Datum: centre of a vacuum pot's steel lid, x through its handles.

- Holds the window down and doubles the lid's two handles.
- Window: a clear pane 163.5 mm across that stands 5 mm above the lid. A rubber ring round it, 176/167 mm, pushes up with about 1.7 kN.
- Threaded M8 holes in the lid's window ring, at 0, 90, 180 and 270° on a 193 mm circle.
- Lid lugs: 150 mm wide at x = ±215, narrowing to 92 mm at x = ±268. They have slots of 24 x 86 mm at x = ±249, and M8 bolts at (±231, ±55.5).
- Sockets that stand 5 mm above the lid and must end flush: 18 mm across at (-173, 0), 23 mm at (183, ±24).
- At most 3 kg, since the cover is lifted by hand.
- Indoors, splashes of resin. 300 a year.

The pane and the sockets all stand 5 mm proud, so 5 mm plate brings everything flush. A full disc of it would weigh 5.7 kg. I keep only what works: a ring 224 mm across round the window, and an arm to each handle. That weighs 2.2 kg.

The arms leave the ring 100 mm wide and flare to 150 mm, the width of the lugs, with 30 mm radii at the flare. Lugs and slots follow the lid's, so the hand feels one thick edge.

The 165 mm opening clears the pane by 0.75 mm all round and covers the rubber ring. The plate is drawn down until it meets the lid, so the bolts can't overload the rubber. Socket holes are 20 and 25 mm, 1 mm clear all round; bolt holes are 9 mm. It is laser-cut from S355 and powder-coated.

CAD program (OpenSCAD, mm):

```openscad
// Top plate.

$fn = 180;

PLATE = 5;
LUG_TIP = 268;
LUG_TIP_W = 92;
LUG_W = 150;
SLOT_X = 249;
SLOT_W = 24;
SLOT_L = 86;
SLOT_R = 3;
LID_D = 455;
LUG_ROOT = sqrt(pow(LID_D, 2) - pow(LUG_W, 2)) / 2;
RING_D = 224;
NECK_X = 100;
NECK_W = 100;
FLARE_X = 138;
FLARE_R = 30;
TIP_R = 2;
BOLT_HOLE = 9;
BOLT_CIRCLE = 193;
LUG_BOLT_X = 231;
LUG_BOLT_Y = 55.5;
WINDOW_BOLTS = [for (p = [[1, 0], [0, 1], [-1, 0], [0, -1]]) p * BOLT_CIRCLE / 2];
LUG_BOLTS = [for (x = [-LUG_BOLT_X, LUG_BOLT_X], y = [-LUG_BOLT_Y, LUG_BOLT_Y]) [x, y]];
GAUGE_X = -173;
VALVE_X = 183;
VALVE_Y = 24;
PORTS = [[GAUGE_X, 0], [VALVE_X, -VALVE_Y], [VALVE_X, VALVE_Y]];
SOCKET_D = 18;
SOCKET_FLANGE = 23;
SOCKET_ROOM = 2;
OPENING = 165;

// Angles through which the outline turns at the flare and at the tip
FLARE_TURN = atan2((LUG_W - NECK_W) / 2, FLARE_X - NECK_X);
TIP_TURN = atan2(LUG_TIP - LUG_ROOT, (LUG_W - LUG_TIP_W) / 2);

module lug() {
    hull() {
        polygon([
            [NECK_X, -NECK_W / 2], [LUG_ROOT, -LUG_W / 2],
            [LUG_ROOT, LUG_W / 2], [NECK_X, NECK_W / 2]
        ]);
        for (side = [-1, 1]) {
            translate([FLARE_X + FLARE_R * tan(FLARE_TURN / 2), side * (LUG_W / 2 - FLARE_R)])
                circle(FLARE_R);
            translate([LUG_TIP - TIP_R, side * (LUG_TIP_W / 2 - TIP_R * tan(TIP_TURN / 2))])
                circle(TIP_R);
        }
    }
}

module slot() {
    offset(r = SLOT_R)
        square([SLOT_W - 2 * SLOT_R, SLOT_L - 2 * SLOT_R], center = true);
}

module plan() {
    difference() {
        union() {
            for (a = [0, 180]) rotate(a) lug();
            circle(d = RING_D);
        }
        for (x = [-SLOT_X, SLOT_X]) translate([x, 0]) slot();
        circle(d = OPENING);
        translate(PORTS[0]) circle(d = SOCKET_D + SOCKET_ROOM);
        for (i = [1, 2]) translate(PORTS[i]) circle(d = SOCKET_FLANGE + SOCKET_ROOM);
        for (p = concat(WINDOW_BOLTS, LUG_BOLTS)) translate(p) circle(d = BOLT_HOLE);
    }
}

linear_extrude(height = PLATE) plan();
```
